- Make the housing at the end of a drone's arm. It holds a motor above and a speed controller below. 360 a year.
- Datum: motor axis, z = 0 at the open underside, x away from the aircraft.
- Arm tube: 30 mm outside, arriving from -x and rising 3.8°. Its end centre is at x = -23.6, z = 21. A 3 mm upright cross pin at x = -30 runs from z = 1.2 to 41.2.
- Motor: 69 mm diameter, let in from above. Its carrier's top face is at z = 43, with M3 fixings on 41 mm radius at 45°.
- A floor disc of 49.5 mm radius closes the underside; its slots let air in and water out. The motor's carrier enters from below.
- Propeller blades pass overhead, down to z = 68 at 53 mm from the axis and z = 61 at 74 mm.
- Loads: 35 N upward and 1 N·m about the motor axis.
- Rain may enter and must drain.

The pod must turn a round motor seat into a firm grip on a tube. I mould it in PA6-GF30; 360 a year pay for side halves and three slides.

The bell shape is 106 mm across low down and about 80 mm at the top. A straight 106 mm wall up to the 66 mm rim would come within about 2 mm of the blades. The wall is 1.8 mm above and thicker near the widest point, because the inside never grows wider than the open underside and its core can be drawn out.

The tube is held in a neck outside the wall and in a 3 mm bulkhead near its end. A keel and two cheeks brace the bulkhead to the wall. The 30.2 mm tube seat and the pin hole are bored in a jig, which sets the motor upright.

Four bosses sit above the motor's carrier, so thrust presses against them and does not pull on their threaded inserts. The 73 mm mouth leaves nearly 2 mm round the turning motor.

CAD program (CadQuery, mm):

```python
"""Pod. The neck holds the tube where it enters, and the bulkhead at its end; the keel bears on it above and below all the way."""

import math
import cadquery as cq

ROTOR_R = 600
ARM_Z = 422  # height of the arm's axis at its inner end
DIHEDRAL, KINK = 3.8, 30  # the tube rises toward the pod, from a point this far beyond the joint face at the arm's inner end
GLUE = 0.1
DRAFT = 0.6  # degrees
JOINT_R = 290
CUFF_END = 57
TUBE_D = 30
TUBE_FROM = 8
TUBE_L = 279
TUBE_END = TUBE_FROM + TUBE_L
CROSS_PIN_D = 3
CROSS_PIN_L = 40
CROSS_PIN_CORE = 2.5
TUBE_SEAT_D, CORED_D = TUBE_D + 2 * GLUE, 26.6
TUBE_SEAT_POINT = TUBE_SEAT_D / 2 / math.tan(math.radians(118 / 2))
POD_Z, POD_R, POD_SIDE_R, POD_WIDEST, POD_H, POD_WALL, POD_MOUTH_R = 418, 53, 112, 14, 66, 1.8, 36.5
POD_BROW_R = 2
POD_SEAM_W, POD_SEAM_H = 0.8, 0.3
POD_NECK = [(249, 16.3, 16.3), (255, 17, 16.5), (261, 19.5, 17), (270, 28, 18)]  # along the tube, half width, half height
MOTOR_Z, MOTOR_PLATE_T, MOTOR_PLATE_R = 43, 2, 41
MOUTH_FLOOR = MOTOR_Z - MOTOR_PLATE_T - 0.5
MOTOR_SCREW_ANGLES = (45, 135, 225, 315)
BOSS_D, BOSS_WEB, INSERT_D, INSERT_L, INSERT_HOLE = 7.5, 2, 4, 5, 14
BULKHEAD_X, BULKHEAD_T, BULKHEAD_Z, PIN_BOSS_D = -30, 3, 1.5, 6.5  # it rings the tube's end
CHEEK_R, CHEEK_ANGLE, CHEEK_T, KEEL_X, KEEL_T = 33.5, 30, 2, -21.5, 1.8  # they brace the bulkhead to the wall
FLIP = cq.Location((0, 0, 0), (1, 0, 0), 180)


def polar(radius, angle):
    return radius * math.cos(math.radians(angle)), radius * math.sin(math.radians(angle))


def drafted(radius, length):
    """What a radius grows to over a length of draft."""
    return radius + length * math.tan(math.radians(DRAFT))


COUPLING = cq.Location(cq.Plane((JOINT_R, 0, 0), (0, 0, 1), (1, 0, 0)))  # the joint face at the arm's inner end; x is up
TUBE_AXIS = (
    cq.Location((0, 0, KINK)) * cq.Location((0, 0, 0), (0, 1, 0), DIHEDRAL) * cq.Location((0, 0, -KINK))
)  # from that joint face
POD = cq.Location((ROTOR_R, 0, POD_Z - ARM_Z))  # on an arm
POD_TUBE = POD.inverse * COUPLING * TUBE_AXIS
CROSS_PIN = cq.Location((BULKHEAD_X, 0, BULKHEAD_Z - 0.3))  # on a pod; it goes in from below, and the pod's floor then covers it
POD_SEAT = POD_TUBE * cq.Location((0, 0, TUBE_END)) * FLIP
POD_CORE = cq.Location((8 - POD_R, 0, 19), (0, 1, 0), -90)


def tube_seat():
    """Bored with a drill that cuts to its centre, as the keel and the bulkhead are moulded solid; the tube's end stops on z = 0, where the drill's point begins."""
    return (
        cq.Workplane("XZ")
        .polyline([(0, -TUBE_SEAT_POINT), (TUBE_SEAT_D / 2, 0), (TUBE_SEAT_D / 2, CUFF_END), (0, CUFF_END)])
        .close()
        .revolve(360, (0, 0, 0), (0, 1, 0))
        .val()
    )


def cored_hole(length):
    """The moulded hole through the neck and the wall, which the drill opens; it widens toward +z."""
    return cq.Solid.makeCone(CORED_D / 2, drafted(CORED_D / 2, length), length)


def pod_side(z, wall=0.0):
    return POD_R - POD_SIDE_R + math.sqrt((POD_SIDE_R - wall) ** 2 - (z - POD_WIDEST) ** 2), z


def pod_form(wall=0.0):
    profile = cq.Workplane("XZ").moveTo(*pod_side(0, wall))
    if wall:
        profile = profile.threePointArc(pod_side(POD_WIDEST, wall), pod_side(POD_H - wall, wall))
    else:  # the brow is rounded
        centre_x, centre_z = pod_side(POD_H - POD_BROW_R, POD_BROW_R)
        round_z = POD_WIDEST + (centre_z - POD_WIDEST) * POD_SIDE_R / (POD_SIDE_R - POD_BROW_R)
        profile = profile.threePointArc(pod_side(POD_WIDEST), pod_side(round_z)).tangentArcPoint(
            (centre_x, POD_H), relative=False
        )
    return profile.lineTo(0, POD_H - wall).lineTo(0, 0).close().revolve(360, (0, 0, 0), (0, 1, 0))


def pod_room():
    """Within the wall, and nowhere wider than the open underside."""
    radius = pod_side(0, POD_WALL)[0]
    cone = cq.Solid.makeCone(radius, drafted(radius, -POD_H), POD_H)
    return cq.Workplane(obj=cone).intersect(pod_form(POD_WALL))


def pod_mouth(above=1.0):
    """The room that the motor is let into."""
    return cq.Solid.makeCone(
        drafted(POD_MOUTH_R, MOUTH_FLOOR - POD_H),
        drafted(POD_MOUTH_R, above),
        POD_H + above - MOUTH_FLOOR,
        cq.Vector(0, 0, MOUTH_FLOOR),
    )


def drafted_rib(outline, length):
    """It widens toward +z, and keeps its corners sharp."""
    foot = outline.val()
    top = foot.offset2D(drafted(0, length), "intersection")[0].moved(cq.Location((0, 0, length)))
    return cq.Solid.makeLoft([foot, top])


def around(radius, angle):
    return cq.Location((0, 0, 0), (0, 0, 1), angle) * cq.Location((radius, 0, 0))


drilled = True

# bulkhead, with the boss for the cross pin
half_t, half_w = BULKHEAD_T / 2, polar(CHEEK_R, CHEEK_ANGLE)[1] + CHEEK_T / 4
boss_r = PIN_BOSS_D / 2
boss_y = math.sqrt(boss_r**2 - half_t**2)
bulkhead = drafted_rib(
    cq.Workplane("XY", origin=(BULKHEAD_X, 0, BULKHEAD_Z))
    .moveTo(half_t, -half_w)
    .lineTo(half_t, -boss_y)
    .threePointArc((boss_r, 0), (half_t, boss_y))
    .lineTo(half_t, half_w)
    .lineTo(-half_t, half_w)
    .lineTo(-half_t, boss_y)
    .threePointArc((-boss_r, 0), (-half_t, -boss_y))
    .lineTo(-half_t, -half_w)
    .close(),
    MOUTH_FLOOR - BULKHEAD_Z,
)

# keel and cheeks
keel_l, cheek_l = POD_R + KEEL_X, POD_R - CHEEK_R
keel = drafted_rib(
    cq.Workplane("XY", origin=(KEEL_X - keel_l / 2, 0, BULKHEAD_Z)).rect(keel_l, KEEL_T),
    POD_H - BULKHEAD_Z,
)
cheek = drafted_rib(
    cq.Workplane("XY", origin=(cheek_l / 2, 0, BULKHEAD_Z)).rect(cheek_l, CHEEK_T),
    POD_H - BULKHEAD_Z,
)

# screw boss, with its web to the wall
web_x = math.sqrt((BOSS_D / 2) ** 2 - (BOSS_WEB / 2) ** 2)
boss = drafted_rib(
    cq.Workplane("XY", origin=(0, 0, MOTOR_Z))
    .moveTo(web_x, -BOSS_WEB / 2)
    .lineTo(2 * BOSS_D, -BOSS_WEB / 2)
    .lineTo(2 * BOSS_D, BOSS_WEB / 2)
    .lineTo(web_x, BOSS_WEB / 2)
    .threePointArc((-BOSS_D / 2, 0), (web_x, -BOSS_WEB / 2))
    .close(),
    POD_H - MOTOR_Z,
)

ribs = cq.Workplane(obj=keel).union(cq.Workplane(obj=bulkhead))
for angle in (180 - CHEEK_ANGLE, 180 + CHEEK_ANGLE):
    ribs = ribs.union(cq.Workplane(obj=cheek.moved(around(CHEEK_R, angle))))
for angle in MOTOR_SCREW_ANGLES:
    ribs = ribs.union(cq.Workplane(obj=boss.moved(around(MOTOR_PLATE_R, angle))))
ribs = ribs.intersect(pod_form(POD_WALL / 2))

neck = cq.Solid.makeLoft(
    [
        cq.Workplane(cq.Plane(POD_TUBE * cq.Location((0, 0, along)))).ellipse(half_height, half_width).val()
        for along, half_width, half_height in POD_NECK
    ]
)

# the seam on the outer side
foot, brow = pod_side(0, -POD_SEAM_H), pod_side(POD_H - POD_WALL, -POD_SEAM_H)
seam = (
    cq.Workplane("XZ")
    .moveTo(*foot)
    .threePointArc(pod_side(POD_WIDEST, -POD_SEAM_H), brow)
    .lineTo(POD_MOUTH_R, brow[1])
    .lineTo(POD_MOUTH_R, 0)
    .close()
    .extrude(POD_SEAM_W / 2, both=True)
)

pod = (
    cq.Workplane(obj=neck)
    .union(pod_form())
    .union(seam)
    .cut(pod_room())
    .union(ribs)
    .cut(cq.Workplane(obj=pod_mouth()))
    .cut(cq.Workplane(obj=cored_hole(POD_R).moved(POD_CORE)))
)
for angle in MOTOR_SCREW_ANGLES:
    at = cq.Vector(*polar(MOTOR_PLATE_R, angle), MOTOR_Z)
    pod = pod.cut(cq.Workplane(obj=cq.Solid.makeCylinder(INSERT_D / 2, INSERT_L + 1, at)))
    pod = pod.cut(cq.Workplane(obj=cq.Solid.makeCone(INSERT_D / 2 - 0.2, INSERT_D / 2 - 0.6, INSERT_HOLE, at)))
if drilled:
    pod = pod.cut(cq.Workplane(obj=tube_seat().moved(POD_SEAT)))
cross_pin = cq.Solid.makeCylinder((CROSS_PIN_D if drilled else CROSS_PIN_CORE) / 2, CROSS_PIN_L)
pod = pod.cut(cq.Workplane(obj=cross_pin.moved(CROSS_PIN)))

result = pod
```
